The camera mast of a tracked robot has three stages that slide in each other. Please design the tube of the middle stage; 40 a year.

It runs inside a square tube with a 50 mm bore. Inside it runs a 25 mm square tube with 3 mm corners. Guides and end pieces will be made to suit your tube, but leave at least 2 mm for them all round on both sides.

Measured from the tube's lower end, the inner stage's guide takes the first 84 mm and must rise 205 mm. Above that, an end piece is bonded 20 mm deep into the bore. The outside slides through a plastic collar.

Fully raised on 40 degree stairs, the head pushes sideways with 40 N, jolts included, 626 mm above that collar. The mast stands in rain and dust.

A round tube suits this stage: it is stock, and it slides in a plain bored collar. The square guides made for its ends can keep the stages from turning.

An outside diameter of 45 mm leaves 2.5 mm a side in the 50 mm bore. The inner square tube is 32.9 mm over its rounded corners, so a 40 mm bore leaves 3.5 mm there. The wall is then 2.5 mm.

The length is the sum of what happens inside: 84 + 205 + 20 = 309 mm.

The bending moment at the collar is 40 × 626 = 25,000 N mm. The section modulus is 3,360 mm³, so the stress is 7.5 MPa. Strength is no issue, and ordinary 6063-T6 tube will do.

The tube is only sawn to length and anodised. There are no holes, as the end pieces are bonded and the collar needs an unbroken surface.

The part in CadQuery (millimetres):

```python
"""Middle tube, upright as in the lowered mast. Z is the height above the ground, so the tube's lower end is at z = 394."""

import cadquery as cq

MIDDLE_TUBE = (394, 703)
MIDDLE_D = 45
MIDDLE_WALL = 2.5

result = (
    cq.Workplane("XY")
    .workplane(offset=MIDDLE_TUBE[0])
    .circle(MIDDLE_D / 2)
    .circle(MIDDLE_D / 2 - MIDDLE_WALL)
    .extrude(MIDDLE_TUBE[1] - MIDDLE_TUBE[0])
)
```
